A delivery robot's lower door rises 242 mm on a linear guide at each side, and this piece ties its right edge to the guide and the drive belt, whose pull is at most 43 N. Measured from the floor under the middle of the axle (x right, y rearward, z up, door shut), the guide's carriage has its outer face at x 184.5 with M3 threads on 20 × 20 about y -138, z 306.2; the belt clamp takes two 2.9 mm tapping screws at y -93.5, z 299.7 and 312.7, on the same face. The way forward is an upright slot in a fixed wall (x 183.5 to 187.5, y -169 to -166, z 288 to 566), and the door offers screw bosses with their tips at y -218.5, x 108 and 132, z 305 and 385, behind a rounded corner of 54 mm inner radius about x 134, y -170; 3,000 a year, indoors.

The piece has to start flat on the carriage, pass a 4 mm slot and end flat on the door's bosses, a quarter turn away. A 2 mm strip of S355, lasered, bent and zinc plated, does this with 1 mm of air on each side of the slot. Two bends of 45 degrees follow the door's round corner, where one square bend would run into it.

The part that travels in the slot is only 30 mm high, from z 291 to 321, so that it stays inside the slot over the whole stroke. From 4 mm in front of the wall the sheet rises to z 395 and reaches the upper pair of bosses, which keeps the door from tilting.

If this side takes the whole 43 N, the lever from the bosses to the front carriage screws is 70 mm. That bends the 30 mm neck, less its two holes, with 3 N m, or about 14 MPa. The middle of the bosses also lies 65 mm inward of the neck, so the same pull twists it with 2.8 N m. On a strip of 30 × 2 mm that is 3 × 2,800 / (30 × 2²), or about 70 MPa of shear. Together they come to some 120 MPa, a third of the steel's yield of 355 MPa. Carriage and clamp holes are a close 3.2 mm.

The part in CadQuery (millimetres):

```python
"""Right lower bracket."""

import math
import cadquery as cq

WIDTH = 420
DEPTH = 490
WALL = 3
THIN = 2
SIDES = (-1, 1)
CLEAR = {3: 3.4, 4: 4.5, 5: 5.5, 6: 6.6, 8: 9}  # ISO 273 clearance holes, medium
CORNER_X = 134
CORNER_Y = 170
DOOR_EDGE_Y = -171
LOWER_DOOR_R = 57
LOWER_SLOT = (185.5, 4, 288, 566)
FRAME_X = 169.5
FRAME_OUT = FRAME_X + THIN
RAIL_Y = -138
CARRIAGE_H = 13
CARRIAGE_L = 45.4
CARRIAGE_PITCH = 20
BUFFER_Z = (277, 577, 927)
BUFFER_D = 13
CARRIAGE_X = FRAME_OUT + CARRIAGE_H
LOWER_Z = BUFFER_Z[0] + (BUFFER_D + CARRIAGE_L) / 2
LOWER_SHAFT_Y = -75
BELT_PITCH = 2
PULLEY_TEETH = 30
PITCH_R = PULLEY_TEETH * BELT_PITCH / (2 * math.pi)
GRIP_SCREW_Y = -9
GRIP_PITCH = 13
CARRIAGE_HOLE = 3.2  # ISO 273, fine
DOOR_BOSS = 5.5
DOOR_BOSS_X = (108, 132)
LOWER_BOSS_Z = (305, 385)

GRIP_SCREWS = [(GRIP_SCREW_Y, s * GRIP_PITCH / 2) for s in SIDES]


def grip_holes(shaft_y):
    return [(shaft_y - PITCH_R + y, z) for y, z in GRIP_SCREWS]


def door_seat(r):
    """Where a bracket lies on the bosses of the door of that corner radius."""
    return -CORNER_Y - r + WALL + DOOR_BOSS


def folded_sheet(x, back, r, inset, height):
    """Comes forward through the slot at x, and follows the door's corner in two bends of 45 degrees, inset from its face."""
    y, slant = door_seat(r) + THIN / 2, CORNER_X + CORNER_Y + (r - inset) * math.sqrt(2)
    t = THIN / 2
    mitre = t * math.tan(math.pi / 8)
    end = DOOR_BOSS_X[0] - 8
    outer = [(x + t, x - slant - mitre), (slant + y + mitre, y - t)]
    inner = [(x - t, x - slant + mitre), (slant + y - mitre, y + t)]
    sheet = (
        cq.Workplane("XY")
        .polyline([(x + t, back), *outer, (end, y - t), (end, y + t), *inner[::-1], (x - t, back)])
        .close()
        .extrude(height)
    )
    for corners, radius in ((outer, 2 * THIN), (inner, THIN)):
        for u, v in corners:
            bend = cq.selectors.NearestToPointSelector((u, v, height / 2))
            sheet = sheet.edges("|Z").edges(bend).fillet(radius)
    return sheet


def make_right_lower_bracket():
    back, low, high, top = grip_holes(LOWER_SHAFT_Y)[0][0] + 6, LOWER_Z - 15, LOWER_Z + 15, LOWER_BOSS_Z[1] + 10
    edge = DOOR_EDGE_Y - 2
    side = (
        cq.Workplane("YZ")
        .moveTo(0, low)
        .lineTo(0, high)
        .lineTo(edge + 2, high)
        .tangentArcPoint((-2, 2))
        .lineTo(edge, top - 4)
        .tangentArcPoint((-4, 4))
        .lineTo(-DEPTH, top)
        .lineTo(-DEPTH, low)
        .close()
        .extrude(WIDTH)
    )
    carriage_holes = (
        cq.Workplane("YZ", origin=(CARRIAGE_X, RAIL_Y, LOWER_Z))
        .rarray(CARRIAGE_PITCH, CARRIAGE_PITCH, 2, 2)
        .circle(CARRIAGE_HOLE / 2)
        .extrude(THIN)
    )
    belt_holes = (
        cq.Workplane("YZ", origin=(CARRIAGE_X, 0, LOWER_Z))
        .pushPoints(grip_holes(LOWER_SHAFT_Y))
        .circle(CARRIAGE_HOLE / 2)
        .extrude(THIN)
    )
    door_holes = (
        cq.Workplane("XZ", origin=(0, door_seat(LOWER_DOOR_R), 0))
        .pushPoints([(x, z) for z in LOWER_BOSS_Z for x in DOOR_BOSS_X])
        .circle(CLEAR[3] / 2)
        .extrude(-THIN)
    )
    return (
        folded_sheet(LOWER_SLOT[0], back, LOWER_DOOR_R, 13, top)
        .intersect(side)
        .cut(carriage_holes)
        .cut(belt_holes)
        .cut(door_holes)
    )


result = make_right_lower_bracket()
```
